Each planet gear of a hub motor turns on a 608 bearing (8 x 22 x 7 mm), and this part holds that bearing out from a standing carrier plate. From the plate's face, the plate has an 8 mm hole running 7 mm back, the bearing lies from 3.5 to 10.5 mm in front, with an inner ring 12.5 mm across its shoulder, and a turning sheet passes at 13 mm; the bearing must come off again for service. The gear's teeth load the bearing's middle sideways with 673 N at most, the hub is warm and greasy, and the yearly need is 18,000.

This is a cantilever. 673 N at 7 mm is 4.7 N m at the plate's face, and on 8 mm that bends with 94 MPa. Bolt steel hardened to 36 HRC holds it with ample room for shock. At 18,000 a year the shape is cold headed; then only the circlip's groove is turned and the two seats are ground.

The root is 8.04 mm for a press fit in the plate. A collar, 11 mm across and 3.5 mm thick, sits against the plate and spaces the bearing. It is smaller than the inner ring's shoulder, so it touches nothing that turns. Beyond the bearing a groove, 7.6 mm across and 0.9 mm wide, takes a 0.8 mm circlip, which comes off for service. The pin ends 12.2 mm from the plate, 0.8 mm short of the sheet.

CAD program (CadQuery, mm):

```python
"""Planet pin. z runs along it: the plate's face is at z = 23, the plate lies above it and the bearing below, from 19.5 down to 12.5."""

import cadquery as cq

PLANET_BEARING = (8, 22, 7, 12.5)
PLANET_Z = 11
PLANET_LIP = 1.5
PIN_END_Z, PIN_COLLAR_D, PIN_GROOVE_D, PIN_CLIP_T, PIN_PRESS_D = 10.8, 11, 7.6, 0.8, 8.04
CARRIER_Z = 23
CARRIER_T = 7


def turned(points):
    """A body of revolution about z from its (r, z) corners."""
    return cq.Workplane("XZ").polyline(points).close().revolve(360, (0, 0), (0, 1))


PLANET_BEARING_Z = PLANET_Z + PLANET_LIP
PIN_COLLAR_Z = PLANET_BEARING_Z + PLANET_BEARING[2]

r, groove, top = PLANET_BEARING[0] / 2, PLANET_BEARING_Z - PIN_CLIP_T - 0.1, CARRIER_Z + CARRIER_T
pin = turned([(0, PIN_END_Z), (r - 0.3, PIN_END_Z), (r, PIN_END_Z + 0.3), (r, groove), (PIN_GROOVE_D / 2, groove), (PIN_GROOVE_D / 2, PLANET_BEARING_Z), (r, PLANET_BEARING_Z),
              (r, PIN_COLLAR_Z), (PIN_COLLAR_D / 2, PIN_COLLAR_Z), (PIN_COLLAR_D / 2, CARRIER_Z), (PIN_PRESS_D / 2, CARRIER_Z), (PIN_PRESS_D / 2, top - 0.6), (r - 0.3, top), (0, top)])

result = pin
```
